This hollow shaft carries the motor's magnets in a robot joint and drives the reducer. Three per arm, 900 a year. Positions count from the reducer end.

| From–to | Neighbour |
|---|---|
| 0–10 | wave generator: bore 33, flat 15.5 from the axis |
| 11.5–15.5 | seal lip, on 35 |
| 17.5–24.5 | ball bearing, bore 35; takes thrust both ways |
| 29.5–59.5 | magnet ring (in one joint only to 47.5), bore 38, bonded, fitted from the far end |
| 61.5–68.5 | ball bearing, bore 35 |
| 71–84.5 | brake disc, same bore and flat as the generator |
| 79.5–83.5 | inside: bearing, outside diameter 27 |
| 84.5–88.5 | encoder ring, same bore and flat, standing on the shaft's end |

A snap ring for 35 shafts (groove 33.7, ring 1.5 thick) may be used. A 22 tube runs through the middle at another speed. Torque peaks at 5.3 N m, at up to 3,200 rpm. The reducer side is greased.

All seats must run true, so the shaft is turned, from C45 bar; only the seal's track is ground, and only the flats are milled.

Diameters step up toward the magnets: 33, 35, 38. Magnets, bearings and hubs can thus be fitted from the two ends, one after the other. A collar 40 across and 3 wide stops the magnet ring.

The first bearing lies between the step to 38 and the snap ring, whose groove is 1.6 wide and ends at 17.5. It therefore holds the shaft both ways. The seal lip runs on a track from 11 to the groove. This is 34.95 across, so that the bearing, a press fit on its own seat, slides over it without marking it. The surface passes the lip at up to 5.9 m/s, which calls for about 55 HRC and no turning marks, as these can pump grease past it. C45 as turned is far softer, so the track is induction hardened to 55 HRC, at least 0.5 deep, and then plunge ground. The bearing seats are finished after the hardening, as its heat can warp them.

One flat 1 mm deep at each end drives the hubs. At 5.3 N m its loaded half sees about 5,300 / 3.8 / (5.7 x 10) = 24 MPa.

The bore is 25, which clears the tube by 1.5 all round. It opens to 27 for the last 10, for the inner bearing; beside the flat, 2 mm of wall remains there.

CAD program (OpenSCAD, mm):

```openscad
// Large rotor shaft. Its reducer end lies at z = 40, and z runs toward the encoder ring.

$fn = 96;
eps = 0.01;

// z runs from the front of the output bearing toward the cap
gear_end = 59;
hub = 8;                 // length of the motor housing's hub, inside the wave generator
stator_l = 36;
ball = [35, 47, 7];      // rotor bearings: bore, outside, width
nest = 3;                // the rear one lies so far inside the winding
clip = [33.7, 1.5, 2.3]; // snap ring before the front one: its groove's diameter, thickness, radial width
seal = 42;
nose = 33;               // both ends of the rotor shaft
flats = 31;
shaft_bore = 25;
tail = [20, 27, 4];      // bearing between the wire tube and the rotor shaft
brake_l = 12;

PRELOAD_H = 1.5;
CLIP_PLAY = 0.1;

front_ball = gear_end - hub + 6.5;
groove_z = [front_ball - clip[1] - CLIP_PLAY, front_ball];
stator_z = front_ball + ball[2] + 2;
sleeve_end = stator_z + stator_l + 3;
rear_ball = sleeve_end - 1 - nest;
brake_z = rear_ball + ball[2] + PRELOAD_H + 2;
brake_end = brake_z + brake_l;
shaft_end = brake_end + 4.5;
tail_z = shaft_end - 9;
wave_z = [gear_end - hub - 11, gear_end - hub - 1]; // hub of the wave generator
magnet_seat = ball[0] + 3;


// Revolves (radius, z) points about the z axis.
module turned(profile) {
    rotate_extrude() polygon(profile);
}

module ring(bore, d, z0, z1) {
    turned([[bore / 2, z0], [d / 2, z0], [d / 2, z1], [bore / 2, z1]]);
}

module slab(w, h, z0, z1, about = [0, 0]) {
    translate([about[0] - w / 2, about[1] - h / 2, z0])
        cube([w, h, z1 - z0]);
}

module rotor_shaft_blank() {
    bore = shaft_bore / 2;
    nose_r = nose / 2;
    seat = ball[0] / 2 + 0.005;
    magnet = magnet_seat / 2 - 0.02;
    start = wave_z[0];
    stop = wave_z[1];
    end = shaft_end;
    front = front_ball + ball[2];
    rear = rear_ball + ball[2];
    tail_r = tail[1] / 2 + 0.005;
    track = seat - 0.03; // under the seal lip: induction hardened to 55 HRC and plunge ground. The step up to the bearing's seat lies in the groove

    turned([
        [bore, start], [nose_r - 0.4, start], [nose_r, start + 0.4], [nose_r, stop],
        [track, stop + 1], [track, front_ball - 1], [seat, front_ball - 1], [seat, front], [magnet, front],
        [magnet, stator_z], [magnet + 1, stator_z], [magnet + 1, stator_z + 3], [magnet, stator_z + 3],
        [magnet, rear_ball], [seat, rear_ball],
        [seat, rear + 1], [nose_r, rear + 2], [nose_r, end - 0.4], [nose_r - 0.4, end],
        [tail_r + 0.3, end], [tail_r, end - 0.3], [tail_r, tail_z - 1], [bore, tail_z - 1]
    ]);
}

// From and to in z: the flats that drive the wave generator, and the brake disc and encoder ring.
shaft_flats = [
    [wave_z[0] - eps, wave_z[1]],
    [brake_z - 1, shaft_end + eps]
];

difference() {
    rotor_shaft_blank();
    ring(clip[0], seal, groove_z[0], groove_z[1]); // for a snap ring SW 35
    for (z = shaft_flats)
        slab(4, nose, z[0], z[1], about = [flats / 2 + 2, 0]);
}
```
